When a pool robot's pump stops, dirt must not fall back out of its basket. Design the one-way flap for the inlet.

The inlet ends in a rectangular throat. Its top is a flat land 6.6 mm wide and 2 thick. From the land's front edge, our datum, the mouth slopes down at 55° to the horizontal. Outside, the mouth measures 242 mm long by 20 down the slope; its walls are 2 mm. The land has six 2.5 mm holes, 2.5 mm behind the edge, at 21, 63 and 105 mm either side of the middle.

Water arrives from below and must open the flap at about 100 Pa, since any more is lost to suction. Leaves and grit pass under it. It should swing up to 60° and close on its own. It sees chlorinated water from 5 to 45 °C, and owners hose it down. Quantity is 40,000 a year.

At 100 Pa there is almost no force to spare, so a separate hinge with friction is out. I make flap, hinge and fixings as one silicone moulding, which stays flexible over the whole temperature range.

It is moulded in its closed shape, with the 55° bend, so it returns there when the flow stops. The flap is 1.5 mm thick and lies flat on the mouth's rim. Along the bend the thickness drops to 0.6 mm, which puts the bending there. The opening pressure is still to be tested.

At 244 × 21 mm it overlaps the mouth's outside by about 1 mm at each end and at the bottom, so small errors in fitting leave no gap.

Six pegs, 2.5 mm thick, pass the land's holes, and 3.9 mm barbs hold them beneath. A torn flap can be pulled off and a new one pushed in by hand.

The model, in build123d:

```python
"""Inlet flap."""

import math
from build123d import *

DRAFT = 0.7
BASKET_T = 2
THROAT_EDGE = 77.7
THROAT_SLOPE = 55
FLAP_W, FLAP_L, FLAP_T, FLAP_HINGE, FLAP_PEG_Y, FLAP_PEG_D, FLAP_PEGS = 21, 244, 1.5, 0.6, 75.2, 2.5, (-105, -63, -21, 21, 63, 105)


def lean(height, draft=DRAFT):
    return abs(height) * math.tan(math.radians(draft))


def polar(radius, degrees):
    return radius * math.cos(math.radians(degrees)), radius * math.sin(math.radians(degrees))


def cone(d, start, end, draft=DRAFT, at=(0, 0)):
    plane, height = Plane((*at, start), x_dir=(1, 0, 0), z_dir=(0, 0, end - start)), abs(end - start)
    return Solid.make_cone(d / 2, d / 2 - lean(height, draft), height, plane) if draft else Solid.make_cylinder(d / 2, height, plane)


def pin(d, start, end, at=(0, 0)):
    return cone(d, start, end, 0, at)


def barbed_peg(d, grip, at=(0, 0), root=0):
    return [pin(d, root, -grip, at), cone(d + 1.4, -grip, -grip - 3, 22, at)]


def on_slope(along, out):
    """The y and z of a point so far down the throat's mouth and so far off it, from the flap's hinge."""
    return tuple(Vector(polar(along, -THROAT_SLOPE)) + Vector(polar(out, 90 - THROAT_SLOPE)))[:2]


pegs = FLAP_PEG_Y - THROAT_EDGE
with BuildPart() as flap:
    with BuildSketch(Plane.YZ):  # with a thin hinge, so that about 100 Pa opens it
        Polygon((pegs - 3.5, 0), (0, 0), on_slope(FLAP_W, 0), on_slope(FLAP_W, FLAP_T), on_slope(3.5, FLAP_T), on_slope(2.5, FLAP_HINGE),
                (lean(FLAP_HINGE, THROAT_SLOPE / 2), FLAP_HINGE), (-0.5, FLAP_HINGE), (-0.8, FLAP_T), (pegs - 3.5, FLAP_T), align=None)
    extrude(amount=FLAP_L / 2, both=True)
    for x in FLAP_PEGS:
        add(barbed_peg(FLAP_PEG_D, BASKET_T, (x, pegs)))

result = flap.part
```
